- Separates two planetary stages that turn at different speeds, so that the planets of one don't rub on the carrier of the other.
- In front: three planets, 13.8 mm in diameter, centred at radius 11.7 mm, turning with a carrier at up to 825 rpm.
- Behind: a carrier disc, 34 mm in diameter, at up to 3,577 rpm. Three pin holes open in its face at radius 11.7 mm.
- Axial gap between planets and disc: 0.55 mm.
- A sun gear of 12 mm tip diameter passes through the middle.
- Fixed ring teeth surround it, with tips on 35.1 mm.
- Only light axial drift of the gears to carry; shaft thrust is taken elsewhere.
- Grease-lubricated; 300 a year.

A gap of 0.55 mm leaves room for little more than a shim. The washer is 0.5 mm thick, with 0.05 mm left over so that it floats and can settle at a speed between its neighbours.

It is laser-cut from spring steel strip that is already hard. That gives a smooth wearing face with no heat treatment to warp so thin a ring, and no stamping die.

Its outside is 34 mm, like the disc behind it, so it covers the pin holes and still clears the ring teeth by 0.55 mm. The 12.4 mm hole leaves 0.2 mm all round the sun, which keeps the washer roughly central without any other guide.

The part in FreeCAD (millimetres):

```python
"""Small thrust washer."""

import FreeCAD as App
import Part
from FreeCAD import Vector

FAST = dict(module=0.6, sun=18, carrier_d=34)  # stages 1 and 2: 4.33 : 1 each
WASHER_T, WASHER_PLAY = 0.5, 0.4  # thickness, and how much wider the hole is than the sun across its tips


def tip_diameter(module, teeth):
    return module * (teeth + 2)


SMALL_THRUST_WASHER = (FAST["carrier_d"], tip_diameter(FAST["module"], FAST["sun"]) + WASHER_PLAY, WASHER_T)


def washer(outside, bore, thickness):
    disc = Part.makeCylinder(outside / 2, thickness)
    hole = Part.makeCylinder(bore / 2, thickness + 2, Vector(0, 0, -1))
    return disc.cut(hole)


result = washer(*SMALL_THRUST_WASHER)
Part.show(result)
```
